We need a bumper for the nose and the tail of a small quadcopter, the same piece at both ends, so 600 a year. Measure from the craft's centre, with x pointing out over the end in question. Two posts hold it by M2 screws at (58.5, ±12.8). At (49.4, ±49.4) the side bumpers lie on top of it, each with one M2 screw and a nut below.

Rotor discs of 31.8 mm radius are centred at (23, ±23), their blades just above the part; leave at least 2 mm to them in plan. The outer limit is x = 67. In a 3 m/s bump against a flat wall, expect about 120 N inward, at worst midway between the posts. Rooms are dry. A dealer must be able to change it with hand tools.

Midway between posts 25.6 mm apart, 120 N gives at most 120 × 25.6/4 = 768 N mm. A 1.6 mm sheet of FR4 with a band 4.3 mm wide there has a section modulus of 1.6 × 4.3²/6 = 4.9 mm³, so it sees 156 MPa, against about 400 MPa. I drill and rout it flat.

The outer edge is straight across the end at x = 60.9. The inner edge steps in to x = 56.6 between the posts, to put material round their screws, and further out follows the discs with about 2.8 mm to the tips. The band is narrowest, 3.3 mm, just outside the posts and grows to 5.3 mm at the round-ended laps.

The holes are a close 2.1 mm, because only 0.85 mm remains between a post hole and the inner edge.

The part in FreeCAD (millimetres):

```python
"""End guard."""

import math
import FreeCAD as App
import Part
from FreeCAD import Vector

M2_CLOSE = 2.1  # close, for the narrow strip
GUARD_T = 1.6
RAIL_X, END_POST_Y = 12.8, 58.5
LAP_XY, LAP_W = 49.4, 5.3
GUARD_IN, GUARD_IN_R = 57.6, 34.0  # nearly a circle about each motor
END_OUT = 60.9
GUARD_OUT_R = 30.0
END_INNER = [(GUARD_IN, 19.5, 20), (56.6, 14.5, 10)]


def polar(r, angle, about=(0, 0)):
    return (about[0] + r * math.cos(math.radians(angle)), about[1] + r * math.sin(math.radians(angle)))


def rounded(corners):
    """A face through corners (x, y, radius)."""
    edges, ends = [], []
    for before, (x, y, r), after in zip(corners[-1:] + corners[:-1], corners, corners[1:] + corners[:1]):
        p = Vector(x, y, 0)
        a = (Vector(before[0], before[1], 0) - p).normalize()
        b = (Vector(after[0], after[1], 0) - p).normalize()
        half = a.getAngle(b) / 2
        ends.append((p + a * (r / math.tan(half)), p + (a + b).normalize() * (r / math.sin(half) - r), p + b * (r / math.tan(half))))
    for (start, middle, end), following in zip(ends, ends[1:] + ends[:1]):
        edges.append(Part.Arc(start, middle, end).toShape())
        if (following[0] - end).Length > 1e-6:
            edges.append(Part.LineSegment(end, following[0]).toShape())
    return Part.Face(Part.Wire(edges))


def flipped(corners, sx, sy):
    return [(sx * x, sy * y, r) for x, y, r in corners]


def guard_strip(out, inner):
    """The outline of the whole strip, on the +X side, from one lap screw to the next, with round ends."""
    far, near = (2 * LAP_XY + side * LAP_W / math.sqrt(2) for side in (1, -1))  # the edges at the lap are x + y = far and near
    end = polar(LAP_W / 2, 135, (LAP_XY, LAP_XY))
    half = [(out, far - out, GUARD_OUT_R), (*polar(LAP_W / 2, 45, end), LAP_W / 2), (*polar(LAP_W / 2, 225, end), LAP_W / 2),
            (GUARD_IN, near - GUARD_IN, GUARD_IN_R), *inner]
    return rounded(half + flipped(half, 1, -1)[::-1])


strip = guard_strip(END_OUT, END_INNER)
guard = strip.extrude(Vector(0, 0, GUARD_T))
for x, y in [(LAP_XY, LAP_XY), (LAP_XY, -LAP_XY), (END_POST_Y, RAIL_X), (END_POST_Y, -RAIL_X)]:
    guard = guard.cut(Part.makeCylinder(M2_CLOSE / 2, GUARD_T + 2, Vector(x, y, -1)))

result = guard
Part.show(result)
```
